An aluminium carriage, 56 mm long, is moved along two rods by a stainless screw of 8 mm diameter and 1 mm lead. Design the piece that joins carriage and screw.

The carriage has a plain 12 mm bore through its length for it, in line with the screw. The screw pushes or pulls with up to 58 N, over strokes of up to 75 mm, many times a day and with little grease. Normally a sensor ends the travel. If that fails, the carriage's lower end must not strike the end bush or the folded frame with its own face; the new piece should land first, and it may stand out up to 4 mm there. It must not turn or creep in the carriage. 2,400 are needed a year.

Against a stainless screw with little grease I choose tin bronze, CuSn12. The nut is turned and tapped in one chucking, so thread and outside share an axis.

The body is 12.04 mm across, 0.04 over the carriage's bore, and is pressed in; the last millimetre tapers to 11.4 to start it straight. One direction of load pushes on the flange, the other only on the press fit. Over π x 12 x 12 = 452 mm², at a friction of 0.1, 58 N needs just 1.3 MPa of grip, so no screw or pin is added.

A flange of 15 mm diameter and 3 mm thickness stays outside the carriage's lower end. It sets the depth of pressing and is the piece that lands on the frame if the sensor fails.

The thread runs through flange and body, 16 mm or 16 turns, which spreads the load and the wear.

The part in OpenSCAD (millimetres):

```openscad
// Lead nut.

$fn = 96;

nut_flange = 3;
lead_nut = [[7.5, -nut_flange], [7.5, 0], [6.02, 0], [6.02, 12], [5.7, 13]];
inside = 8;  // bore diameter

rotate_extrude()
    polygon(concat(lead_nut, [[inside / 2, 13], [inside / 2, -nut_flange]]));
```
